Design the hub that carries a cup wheel directly on the motor shaft of a tool grinder. Measure from the shaft's shoulder.

- **Shaft:** 14 mm across, 30 mm long, M5 thread in its end, with a round-ended key, 5 mm wide and 20 mm long, whose top is 9 mm from the axis. The shoulder is 17 mm across. The motor's end shield stops 3 mm behind it.
- **Wheel:** up to 125 x 50 mm, bore 32 mm, web 8 to 13 mm thick. Its back stands at 33 mm, on a 0.5 mm card.
- **Outer flange:** 50 mm across, recessed to 40 mm, with a pocket 32.5 mm across and 3.5 mm deep from its face for the end of the hub's spigot. It is centred in a 17 mm bore in the hub's end and held by three M4 x 16 screws on a 24 mm circle, which enter the hub by 6 to 11 mm.

It runs at 2,800 rpm both ways, with 3.2 N m at peak and 60 N on the wheel's face toward the motor. Dry abrasive dust. 500 a year.

Running true at 2,800 rpm matters most, so the hub is a turned part in C45. A 30 mm neck bears on the shaft's shoulder and widens to a 50 mm flange 32.5 mm out, which with the card puts the wheel's back at 33 mm.

The flange is recessed 1.5 mm inside 40 mm. It therefore grips the wheel on an outer ring, opposite the ring of the other flange, and does not bend the web.

The spigot is 31.85 mm across, so a 32 mm wheel slides on with 0.15 mm of play. The M4 threads are 14 mm deep, so the screws do not bottom with the thinnest web.

The bore opens to 17 mm at 30.5 mm, which is 0.5 mm past the shaft's end. A washer there pulls on the hub and not on the shaft.

The keyway runs right through for broaching and lies midway between two screws. The key's flank carries 3.2 / 0.007 = 457 N, about 15 N/mm² over 15 x 2 mm.

CAD program (build123d, mm):

```python
"""Wheel hub. Keyed on the motor shaft, with a 32 spigot for the wheel; its flange is recessed to bear by the rim"""

import math
from collections import namedtuple
from build123d import *

RIGHT = (1, 0, 0)
BACK = (0, 1, 0)
UP = (0, 0, 1)
DOWN = (0, 0, -1)
PITCH = {2: 0.4, 3: 0.5, 4: 0.7, 5: 0.8, 6: 1, 8: 1.25, 10: 1.5, 12: 1.75, 14: 1.5, 16: 2}  # coarse, but for M14
MOTOR_SHOULDER, MOTOR_SHAFT_D, MOTOR_SHAFT_L = 90, 14, 30  # IEC 71
WHEEL_BORE = 32
WHEEL_BACK = 123
HUB_SPIGOT_L = 11
FLANGE_D = 50
FLANGE_CIRCLE = 24
BLOTTER_T = 0.5
WHEEL_PLAY = 0.15
FLANGE_RECESS_D = 40
FLANGE_RECESS = 1.5
HUB_HOLLOW = 17
HUB_KEYWAY = (5, 9.3)


def tan(angle):
    return math.tan(math.radians(angle))


def polar(radius, angle):
    return radius * math.cos(math.radians(angle)), radius * math.sin(math.radians(angle))


def row(count, pitch):
    """Evenly spaced places about zero."""
    return [(k - (count - 1) / 2) * pitch for k in range(count)]


def frame(at, way=UP, turn=0):
    """A place whose z points along way, turned about it; before the turn, its x lies along x, or along y if way does."""
    return Plane(at, x_dir=BACK if abs(Vector(way).X) > 0.999 else None if Vector(way).X else RIGHT, z_dir=way).location * Rot(0, 0, turn)


def outline(points, plane=Plane.XY, radius=0):
    with BuildSketch(plane) as sketch:
        with BuildLine():
            Polyline(*points, close=True)
        make_face()
        if radius:
            fillet(sketch.vertices(), radius)
    return sketch.sketch


def oblong(xs, ys, z=0, radius=0):
    return outline([(xs[0], ys[0]), (xs[1], ys[0]), (xs[1], ys[1]), (xs[0], ys[1])], Plane.XY.offset(z), radius)


def block(xs, ys, zs, mode=Mode.ADD, radius=0):
    extrude(oblong(xs, ys, zs[0], radius), zs[1] - zs[0], dir=UP, mode=mode)


def turned(profile, mode=Mode.ADD, place=Location(), radius=0):
    """A profile of (radius, z) points, revolved about the z of place."""
    revolve(place * outline(profile, Plane.XZ, radius), Axis.Z.located(place), mode=mode)


def boss(places, way, d, length, mode=Mode.ADD):
    with Locations(*[frame(at, way) for at in places]):
        Cylinder(d / 2, length, align=(Align.CENTER, Align.CENTER, Align.MIN), mode=mode)


def spigot(at, way, d, length):
    turned([(0, 0), (d / 2, 0), (d / 2, length - 1), (d / 2 - 1, length), (0, length)], place=frame(at, way))


def drill(places, way, d, depth):
    boss(places, way, d, depth, Mode.SUBTRACT)


Holes = namedtuple("Holes", "name kind places way d depth pitch", defaults=[0])


def core_size(hole):
    """The drill that goes before a tap or reamer."""
    less = {"tap": hole.pitch or PITCH.get(hole.d), "ream": 0.25 if hole.d > 13 else 0.2}
    return math.floor(20 * (hole.d - less.get(hole.kind.split()[0], 0)) + 0.01) / 20


def drill_point(d):
    return d / 2 / tan(59)


def sink(chart):
    """Cuts the holes of a chart; under a blind thread or fit the drill goes deeper."""
    for hole in chart:
        drill(hole.places, hole.way, hole.d, hole.depth)
        if hole.kind in ("drill", "tap", "ream"):
            core, depth = core_size(hole), hole.depth + {"drill": 0, "tap": 3 * PITCH.get(hole.d, 0), "ream": 2}[hole.kind]
            with BuildPart(mode=Mode.PRIVATE) as bit:
                turned([(0, 0), (core / 2, 0), (core / 2, depth), (0, depth + drill_point(core))])
            add([frame(at, hole.way) * bit.part for at in hole.places], mode=Mode.SUBTRACT)


HUB_SEAT = WHEEL_BACK - MOTOR_SHOULDER - BLOTTER_T
HUB_L, HUB_FLOOR, HUB_BACK = HUB_SEAT + HUB_SPIGOT_L, MOTOR_SHAFT_L + 0.5, [(15, 0), (15, HUB_SEAT - 9), (FLANGE_D / 2, HUB_SEAT - 6)]
FLANGE_SCREWS = [polar(FLANGE_CIRCLE / 2, angle) for angle in (0, 120, 240)]
HUB_THREADS = Holes("flange screws", "tap", [(x, y, HUB_L) for x, y in FLANGE_SCREWS], DOWN, 4, 14)

with BuildPart() as hub:
    turned([(0, 0), *HUB_BACK, (FLANGE_D / 2, HUB_SEAT), (0, HUB_SEAT)])
    drill([(0, 0, HUB_SEAT)], DOWN, FLANGE_RECESS_D, FLANGE_RECESS)
    spigot((0, 0, HUB_SEAT - FLANGE_RECESS), UP, WHEEL_BORE - WHEEL_PLAY, HUB_L - HUB_SEAT + FLANGE_RECESS)
    drill([(0, 0, 0)], UP, MOTOR_SHAFT_D, HUB_L)
    drill([(0, 0, HUB_FLOOR)], UP, HUB_HOLLOW, HUB_L)
    block((-HUB_KEYWAY[1], 0), row(2, HUB_KEYWAY[0]), (0, HUB_L), Mode.SUBTRACT)
    sink([HUB_THREADS])

result = hub.part
```
